An installer fixes the protective conductor of a motor, bare and up to 25 mm² (about 6.5 mm thick), under an M10 bolt with a spring washer. The bolt goes into the middle of a machined iron pad of 24 × 26 mm that stands at least 10 mm above the casting round it, and the part asked for presses the conductor onto the pad beside the bolt. It must not turn with the bolt or let the strands creep out sideways, it has to last outdoors, and with two on each motor 8,000 are needed a year.

A plain washer would turn and squeeze the strands out, so the clamp is a small bridge with two legs that straddle the pad. Inside the legs it measures 27.2 mm, which leaves 1.6 mm on each side of the 24 mm pad. It drops on easily, and the pad stops it from turning.

The legs are 9 mm long. Over a 6.5 mm conductor they still reach 2.5 mm down the pad's sides, and without a conductor they stay clear of the casting. Between bolt and leg there are 8.6 mm, so the conductor fits there and cannot escape. This holds only while the clamp sits level: a thick conductor on one side of the bolt alone would tip it until the other leg jams against the pad, and the grip would be unsure. The conductor must therefore be bent round the bolt in a U, and the motor's instructions have to say so. The U is 10 + 2 × 6.5 = 23 mm wide and fits between the legs.

DC01 sheet of 1.9 mm is stamped with an 11 mm hole and bent twice. It is soft enough for an inside radius of 1 mm. Zinc plating protects it and keeps the contact metallic, which paint would not.

CAD program (OpenSCAD, mm):

```openscad
// Earth clamp.

$fn = 96;

CLAMP_T = 1.9;
CLAMP_WIDTH = 31;
CLAMP_LENGTH = 26;
CLAMP_LEG = 9;
CLAMP_HOLE = 11;
CLAMP_BEND = 1;

eps = 0.01;

out = CLAMP_WIDTH / 2;
inner = CLAMP_WIDTH / 2 - CLAMP_T;

// A rectangle from bottom to top with its two upper corners rounded.
module arch(half_width, bottom, top, radius) {
    hull() {
        translate([-half_width, bottom])
            square([2 * half_width, top - radius - bottom]);
        for (side = [-1, 1])
            translate([side * (half_width - radius), top - radius])
                circle(r = radius);
    }
}

module section() {
    difference() {
        arch(out, -CLAMP_LEG, CLAMP_T, CLAMP_BEND + CLAMP_T);
        arch(inner, -CLAMP_LEG - eps, 0, CLAMP_BEND);
    }
}

module clamp() {
    difference() {
        rotate([90, 0, 0])
            linear_extrude(height = CLAMP_LENGTH, center = true)
                section();
        translate([0, 0, -eps])
            cylinder(h = CLAMP_T + 2 * eps, r = CLAMP_HOLE / 2);
    }
}

clamp();
```
